- Job: house a rocking wedge that shuts two suction tubes in turn in a pool cleaner, and hold the tubes.
- Datum: y runs along the tubes toward the hose; z = 0 is midway between them; x = 0 is the middle plane.
- Tubes: PVC, 28 mm outside, 24 mm bore, at z = ±22, ending at y = -15; permanent, watertight joints.
- Wedge: 28 mm wide, pivot along x at y = -21, z = 0; nose radius 7.1, faces 66 mm long at ±12.5°. It swings 9.8° each way and must stop and seal there.
- Wedge carrier: enters from y = -101. Its cheeks lie between x = 14.4 and 17.8 on each side, with a ±22° V outline and an 8.3 mm nose radius about the pivot. They hold a loose pin 36 mm long, which must not escape. The carrier's plate is 2.5 mm thick and has a 3.2 mm hole at z = -36, for a 2.9 x 13 mm tapping screw.
- An ABS hood is cemented to the flat face at y = -101.
- Load: 0.25 bar suction, about 5 strokes a second, in chlorinated, sandy water.
- 60,000 a year.

The wedge's two end positions set the shape: a V-shaped chamber with walls at ±22°. On each wall a ledge, 1 mm high and 28 to 30 mm wide, is both stop and seal, so only that strip has to be accurate.

I mould it in ABS, which takes solvent cement: ABS cement for the hood, and a transition cement made for ABS to PVC for the tubes. Two side halves form the outside, one slide the chamber and another the tube sockets. The chamber's walls are 2.5 mm, thinning to 1.8 mm along its rounded side edges; the sockets' are 2.6 to 2.8 mm, and the passages' 3.1 to 4.2 mm.

Each socket is 20 mm deep, with 0.05 mm a side for cement at its floor and 0.5° of draft. Beyond it the passage narrows from 12.6 to 8.1 mm radius as it meets the chamber. Three cross ribs and a web tie the sockets together.

At the pivot the chamber is 18.6 mm from the middle to each wall. The pin reaches 18 mm, so the walls trap it with 0.6 mm to spare. A 6 mm boss at z = -36 takes the carrier's screw in a hole 11.2 mm deep.

The model, in CadQuery:

```python
"""Valve body."""

from math import cos, radians, sin, tan
import cadquery as cq

WALL = 2.5
DRAFT = 1
RIB_DRAFT = 0.6
RIB = 2
CEMENT = 0.05  # room for solvent cement, a side
PILOT_D = 2.3
BOSS_D = 6
TUBE_D = 28
TUBE_PITCH = 44
TUBE_START = -15
TUBE_R = TUBE_D / 2
TUBE_HEIGHTS = (TUBE_PITCH / 2, -TUBE_PITCH / 2)
FACE_Y, PIVOT_Y, SOCKET_END = -101, -21, 5
SEAT_ANGLE = 22
NOSE_R = 11
BODY_HALF, NOSE_HALF = 25, 20.5
BODY_CROWN, BODY_EDGE_R = 1.5, 3
BODY_REVEAL, BODY_SEAM = 0.6, 0.3  # the groove against the hood, and the ridge along the top
LEDGE, LEDGE_HALF, LEDGE_END = 1, 14, -84
SEAT_R = NOSE_R - WALL - LEDGE
CUP_RELIEF = 0.6
SLEEVE_R = 16.8
SOCKET_LINE = [(SLEEVE_R, TUBE_START), (15.7, -30), (11.2, -77)]  # radius, y
PASSAGE = [(12.6, TUBE_START), (12.3, -30), (8.1, -77)]
PORT_LAND = (7.5, 12.3, 14)  # blunts the ports' lips: half width, half height, length
BODY_RIBS, RIB_HALF = (-14, -5.5, 3), 12.5
BAFFLE_SCREW_Z, BAFFLE_HOLE_DEPTH = -36, 11.2


def slope(length, angle=DRAFT):
    return length * tan(radians(angle))


def about_y(outline, height=0):
    """A solid of revolution about a line along y at that height; outline: (radius, y)."""
    return (
        cq.Workplane("XY", origin=(0, 0, height))
        .polyline(outline)
        .close()
        .revolve(360, (0, 0, 0), (0, 1, 0))
    )


def to_axis(line):
    """Closes a line of (radius, length) on its axis."""
    return [(0, line[0][1]), *line, (0, line[-1][1])]


def block(workplane, u, v, height, draft=RIB_DRAFT):
    """A drafted block that stands on the rectangle u x v of a plane."""
    width, depth = abs(u[1] - u[0]), abs(v[1] - v[0])
    narrowing = 2 * slope(height, draft)
    return (
        workplane.center(sum(u) / 2, sum(v) / 2)
        .rect(width, depth)
        .workplane(offset=height)
        .rect(width - narrowing, depth - narrowing)
        .loft()
    )


def vee(workplane, nose, half_angle, length):
    """A V with a round nose about the origin, open toward -x."""
    angle = radians(half_angle)
    x, y, high = nose * sin(angle), nose * cos(angle), (length * sin(angle) + nose) / cos(angle)
    return (
        workplane.moveTo(x, y)
        .lineTo(-length, high)
        .lineTo(-length, -high)
        .lineTo(x, -y)
        .threePointArc((nose, 0), (x, y))
        .close()
    )


def pivot_plane(x=0):
    return cq.Workplane("YZ", origin=(x, PIVOT_Y, 0))


CHAMBER = PIVOT_Y - FACE_Y


def chamber(inset, crown, past):
    """The valve chamber, inset from its skin, and running past its open end."""
    nose_y, end_y = PIVOT_Y + NOSE_R, FACE_Y - past
    end_half = BODY_HALF + past * (BODY_HALF - NOSE_HALF) / (nose_y - FACE_Y)
    nose, length, half = NOSE_R - inset, CHAMBER + 2 * past, BODY_HALF + past
    if crown:
        drop = slope(half, crown)
        middle = vee(pivot_plane(), nose, SEAT_ANGLE, length)
        side = vee(middle.workplane(offset=half), nose - drop, SEAT_ANGLE, length - drop)
        wedge = side.loft().mirror("YZ", union=True)
    else:
        wedge = vee(pivot_plane(-half), nose, SEAT_ANGLE, length).extrude(2 * half)
    plan = (
        cq.Workplane("XY", origin=(0, 0, -CHAMBER))
        .polyline([
            (inset - end_half, end_y),
            (end_half - inset, end_y),
            (NOSE_HALF - inset, nose_y + 1),
            (inset - NOSE_HALF, nose_y + 1),
        ])
        .close()
        .extrude(2 * CHAMBER)
    )
    return wedge.intersect(plan)


def valve_room():
    """The inside of the chamber, less the seats' ledges and the boss for the baffle, which is the wedge carrier."""
    ledges = (
        block(
            cq.Workplane("XZ", origin=(0, PIVOT_Y + NOSE_R, 0)),
            (-LEDGE_HALF - 0.8, LEDGE_HALF + 0.8),
            (-CHAMBER, CHAMBER),
            PIVOT_Y + NOSE_R - LEDGE_END,
        )
        .cut(vee(pivot_plane(-BODY_HALF), SEAT_R, SEAT_ANGLE, CHAMBER).extrude(2 * BODY_HALF))
        .cut(
            pivot_plane(-BODY_HALF)
            .center(CUP_RELIEF + 0.2, 0)
            .circle(SEAT_R - 0.2)
            .extrude(2 * BODY_HALF)
        )
    )
    port_land = block(
        cq.Workplane("XZ", origin=(0, PIVOT_Y - 1, 0)),
        (-PORT_LAND[0], PORT_LAND[0]),
        (-PORT_LAND[1], PORT_LAND[1]),
        PORT_LAND[2],
        -DRAFT,
    )
    boss = about_y(to_axis([(BOSS_D / 2, FACE_Y), (BOSS_D / 2 + 0.2, LEDGE_END + 2)]), BAFFLE_SCREW_Z)
    pilot = about_y(
        to_axis([(PILOT_D / 2 + 0.1, FACE_Y), (PILOT_D / 2, FACE_Y + BAFFLE_HOLE_DEPTH)]), BAFFLE_SCREW_Z
    )
    return chamber(WALL, 0, 6).cut(ledges).union(port_land).cut(boss).union(pilot)


def tube_socket(height):
    """A tube's seat with its lead-in, and the passage on to the valve's port."""
    seat = TUBE_R + CEMENT
    mouth = seat + slope(SOCKET_END - TUBE_START, 0.5)
    return about_y(
        to_axis([(mouth + 0.5, SOCKET_END), (mouth, SOCKET_END - 0.5), (seat, TUBE_START), *PASSAGE]), height
    )


def twin_ribs(places, z0, z1):
    """Cross ribs between two sleeves."""
    ribs = cq.Workplane("YZ")
    for y in places:
        half = block(cq.Workplane("YZ"), (y - RIB / 2, y + RIB / 2), (z0, z1), RIB_HALF)
        ribs = ribs.add(half.mirror("YZ", union=True))
    return ribs


body = (
    chamber(0, BODY_CROWN, 6)
    .edges()
    .filter(lambda e: abs(e.Center().x) > NOSE_HALF - 1 and e.Center().y > FACE_Y)
    .fillet(BODY_EDGE_R)
)
body = body.cut(cq.Workplane("XZ", origin=(0, FACE_Y, 0)).rect(200, 200).extrude(20))
body = body.faces("<Y").edges().chamfer(BODY_REVEAL)
body = body.union(
    vee(pivot_plane(-BODY_SEAM), NOSE_R + BODY_SEAM, SEAT_ANGLE, CHAMBER - 2 * BODY_REVEAL).extrude(2 * BODY_SEAM)
)
for height in TUBE_HEIGHTS:
    body = body.union(
        about_y(to_axis([(SLEEVE_R - 0.6, SOCKET_END), (SLEEVE_R, SOCKET_END - 0.6), *SOCKET_LINE]), height)
    )
body = body.union(twin_ribs(BODY_RIBS, TUBE_HEIGHTS[0] - 1, TUBE_HEIGHTS[1] + 1))
body = body.union(
    cq.Workplane("XY")
    .box(RIB, SOCKET_END - PIVOT_Y, TUBE_D)
    .translate((0, (PIVOT_Y + SOCKET_END) / 2, 0))
)
body = body.cut(valve_room())
for height in TUBE_HEIGHTS:
    body = body.cut(tube_socket(height))

result = body
```
